Design the gear that drives a robot forearm's roll reducer. Datum is its rear face, z forward.

- A pinion of module 2 with 45 teeth, 14 mm wide, runs beside it at 119 mm between axes. The gear should give a ratio near 1.64.
- The reducer's input sleeve has a 50 mm bore with a keyway, from z = 61 to 130. A 14 mm thick M50 × 1.5 nut goes on beyond it.
- A 30 mm tube for the next axis turns inside, at another speed. Its 40 × 52 × 7 bearing sits in this gear's rear. The 40 mm hub inside the bearing reaches in to z = 11, and carries a snap ring 43.1 mm across just in front of the bearing.
- A ring of 122 mm outside holds that bearing with six M4 screws on a 108 circle.
- Fixed screw heads on a 140 circle begin at z = 18.

Peak torque is 47 N m at up to 1,800 rpm, in grease. 40 a year.

74 teeth give 74/45 = 1.64 and fit the 119 mm centres. The wheel is 152 mm across and 14 mm wide, so it passes the fixed screw heads with 4 mm to spare. Peak tooth force is 47 / 0.074 = 640 N, which is light; wear counts for more, so I use 16MnCr5 and case-harden the wheel.

Wheel and stem are one piece, so that teeth, bearing seat and stem run true to each other. A 60 mm hub reaches to z = 61 and forms the shoulder for the reducer's sleeve. The 50 mm stem carries a key seat and ends in the thread, so the nut clamps the sleeve against the shoulder. The stem stays soft for its thread, and the six M4 holes in the wheel are masked from the carburising for theirs.

A 36 mm bore clears the inner tube by 3 mm all round. Under the key seat 3 mm of wall is left.

CAD program (CadQuery, mm):

```python
"""R gear."""

import math
import cadquery as cq

KEY_WIDTH, KEY_SEAT, KEY_LENGTH = 14, 4, 36  # DIN 6885; the hollow shafts 30 and 50 take the low form
KEY_GRIP = 0.03
FIT = 0.04  # half of it comes off the stem's diameter, so that it slides into the sleeve
PRESS = 0.005  # a side, on the bearing's seat
BACKLASH = 0.04

R_FACE_X = 170
SPUR = 2
SPUR_W = 14
R_TEETH = (45, 74)
BOLT_SIZE, BOLT_PCD, BOLT_COUNT = 4, 108, 6
ROLL_RELIEF = (47.6, 4)
ROLL_SLEEVE = (4, 73)
R_GEAR_X = 113
R_GEAR_KEY = 85
R_STEM = [R_FACE_X + z - R_GEAR_X for z in ROLL_SLEEVE]
R_GEAR = [(26 - PRESS, 0), (76, 0), (76, SPUR_W), (30, SPUR_W), (30, R_STEM[0]), (25 - FIT / 4, R_STEM[0]), (25 - FIT / 4, R_STEM[1] + 16), (18, R_STEM[1] + 16), (18, 13), (24, 13), (24, 7), (26 - PRESS, 7)]


def edged(profile, size=0.5):
    """A turned outline with its square outer corners chamfered."""
    points, result = [cq.Vector(*p) for p in profile], []
    for before, corner, after in zip(points[-1:] + points, points, points[1:] + points):
        into, out = (corner - before).normalized(), (after - corner).normalized()
        result += [corner - into * size, corner + out * size] if into.cross(out).z > 0.999 else [corner]
    return [(p.x, p.y) for p in result]


def flank(module, teeth, backlash, pressure=20, count=5):
    """Radius and half angle of an involute tooth, from where the involute starts to over the tip."""
    pitch, angle = module * teeth / 2, math.radians(pressure)
    base = pitch * math.cos(angle)
    low, high = max(base, pitch - 1.25 * module), pitch + 1.05 * module
    involute = lambda a: math.tan(a) - a
    radii = [low + (high - low) * (k / (count - 1)) ** 1.5 for k in range(count)]
    return [(r, (math.pi * module / 2 - backlash) / (2 * pitch) + involute(angle) - involute(math.acos(base / r))) for r in radii]


def spur_gaps(module, teeth, width):
    """The gaps between involute teeth; one tooth points along +x."""
    pitch = module * teeth / 2
    side = [(r, math.pi / teeth - half) for r, half in flank(module, teeth, BACKLASH * module)]
    left = [(r * math.cos(a), r * math.sin(a)) for r, a in side]
    right = [(x, -y) for x, y in reversed(left)]
    gap = (
        cq.Workplane("XY")
        .moveTo(*left[0])
        .spline(left[1:], includeCurrent=True)
        .lineTo(pitch + 2 * module, 0)
        .lineTo(*right[0])
        .spline(right[1:], includeCurrent=True)
        .threePointArc((side[0][0], 0), left[0])
        .close()
        .extrude(width)
        .val()
    )
    return cq.Workplane("XY").polarArray(0, 180 / teeth, 360, teeth).eachpoint(lambda place: gap.moved(place))


blank = cq.Workplane("XZ").polyline(edged(R_GEAR)).close().revolve(360, (0, 0), (0, 1))

key_seat = (
    cq.Workplane("YZ", origin=(25 - KEY_SEAT, 0, R_GEAR_KEY))
    .slot2D(KEY_LENGTH, KEY_WIDTH - KEY_GRIP, 90)  # P9: the key is tapped in
    .extrude(KEY_SEAT)
)

relief = (
    cq.Workplane("XY", origin=(0, 0, R_STEM[1] - ROLL_RELIEF[1]))
    .circle(ROLL_RELIEF[0] / 2 + 2)
    .circle(ROLL_RELIEF[0] / 2)
    .extrude(ROLL_RELIEF[1])
)

bolt_holes = (
    cq.Workplane("XY")
    .polarArray(BOLT_PCD / 2, 180 / BOLT_COUNT, 360, BOLT_COUNT)
    .circle(BOLT_SIZE / 2)
    .extrude(SPUR_W)
)

result = blank.cut(spur_gaps(SPUR, R_TEETH[1], SPUR_W)).cut(key_seat).cut(relief).cut(bolt_holes)
```
